A wearer presses this with a thumb to unlock the turntable in a leg prosthesis; let go, it must lock the shin again without rattle.

It slides radially in a window of the bowl. Radii are from the bowl's axis, heights from its bearing floor. The window is 9 mm wide, runs from 7.8 mm below the floor to 1.9 mm above it, has corners of 1.7 mm radius and ends inward at radius 13.8 mm. The bowl's widest radius is 24 mm. On the floor turns a flange of radius 20.4 mm. Its underside is hollowed 2 mm deep inside radius 17.2 mm, and one notch of that depth crosses the rim: 5.2 mm wide at its inner end, each flank closing by 4 degrees outward. The hollow's outer corner is rounded to 0.4 mm radius.

A spring, 5.4 mm across, pushes outward from the window's inner end. It is 9.7 mm long at rest and gives 8 N, or 14 N after 3.4 mm of travel. The lock must hold 35 Nm. Quantity: 1,000 a year.

One piece serves as button and bolt, which leaves no link to wear. It is milled from stainless 420, tempered as hard as the rim that it locks.

A tooth, 2.9 mm long, stands up into the notch and tapers with it at 4 degrees a side. The spring wedges it outward, which takes out the play in the notch. The button's 0.04 mm of play in the window stays, and lets the shin turn by about 0.1 degrees. As drawn it can still knock there when the twist reverses, so the lock isn't yet free of rattle. Each button must be ground to its own window with 0.01 mm of play, and greased; that leaves about 0.03 degrees. At 35 Nm the tooth carries about 1.9 kN, or some 130 MPa of shear at its root.

Pressed by 3.2 mm, the tooth leaves the rim, the top corners of its flat end last, as the hollow is rounded there; the full 3.4 mm clears it by 0.2. The face stands at radius 25.1 mm, only 1.1 mm beyond the bowl's widest point, so a light brush doesn't free the shin. Behind the face a lip stands up outside the flange's rim and clears it by 0.1 mm at full travel.

Only the width is a close fit, 8.96 mm in 9, and it is ground. A pocket, 5.6 mm across and 6.3 mm deep, holds the spring.

The model, in CadQuery:

```python
"""Release button. A steel slide that is button and bolt in one; it points along x, at its radius and height in the bowl.

The z axis is the bowl's; z = 0 lies 31.2 mm below its bearing floor."""

import math
import cadquery as cq

PLAY = 0.04  # running clearance, taken off the shaft
BOWL_FLOOR = 31.2
FLANGE_R = 20.4
LOCK_GROOVE_R, LOCK_DEPTH = 17.2, 2
BUTTON_TRAVEL = 3.4
BUTTON_WIDTH, BUTTON_FOOT, BUTTON_TOP, BUTTON_CORNER_R, BUTTON_LIFT = 9, 23.4, BOWL_FLOOR + LOCK_DEPTH - 0.1, 1.7, 0.12  # only its width is a close fit
BUTTON_LIP = FLANGE_R + BUTTON_TRAVEL + 0.1
BUTTON_FACE = 25.1
BUTTON_BEVEL = 0.8
BUTTON_Z, BUTTON_POCKET = (BUTTON_FOOT + BOWL_FLOOR) / 2, (5.6, 6.3)  # diameter and depth
TOOTH_WIDTH, TOOTH_LENGTH, TOOTH_TAPER = 5.2, 2.9, 4  # the spring wedges it into the notch, which leaves no play there


def lock_wedge(start, end):
    """The corners of the tapered tooth between two radii, seen from above; the notch is the same, but longer."""
    first, last = (TOOTH_WIDTH / 2 - (r - LOCK_GROOVE_R) * math.tan(math.radians(TOOTH_TAPER)) for r in (start, end))
    return [(start, -first), (end, -last), (end, last), (start, first)]


d, depth = BUTTON_POCKET
low, high = BUTTON_FOOT + BUTTON_LIFT, BUTTON_TOP - PLAY / 2

button = (
    cq.Workplane("YZ", origin=(LOCK_GROOVE_R, 0, (low + high) / 2))
    .rect(BUTTON_WIDTH - PLAY, high - low)
    .extrude(BUTTON_FACE - LOCK_GROOVE_R)
    .edges("|X")
    .fillet(BUTTON_CORNER_R)
    .faces(">X")
    .edges()
    .chamfer(BUTTON_BEVEL)
)
shoulder = (
    cq.Workplane("XY", origin=(0, 0, BOWL_FLOOR - PLAY))
    .rect(2 * BUTTON_LIP, 2 * BUTTON_WIDTH)
    .polyline(lock_wedge(LOCK_GROOVE_R - 1, LOCK_GROOVE_R + TOOTH_LENGTH))
    .close()
    .extrude(BUTTON_WIDTH)
)
pocket = cq.Workplane("YZ", origin=(LOCK_GROOVE_R, 0, BUTTON_Z)).circle(d / 2).extrude(depth)

result = button.cut(shoulder).cut(pocket)
```
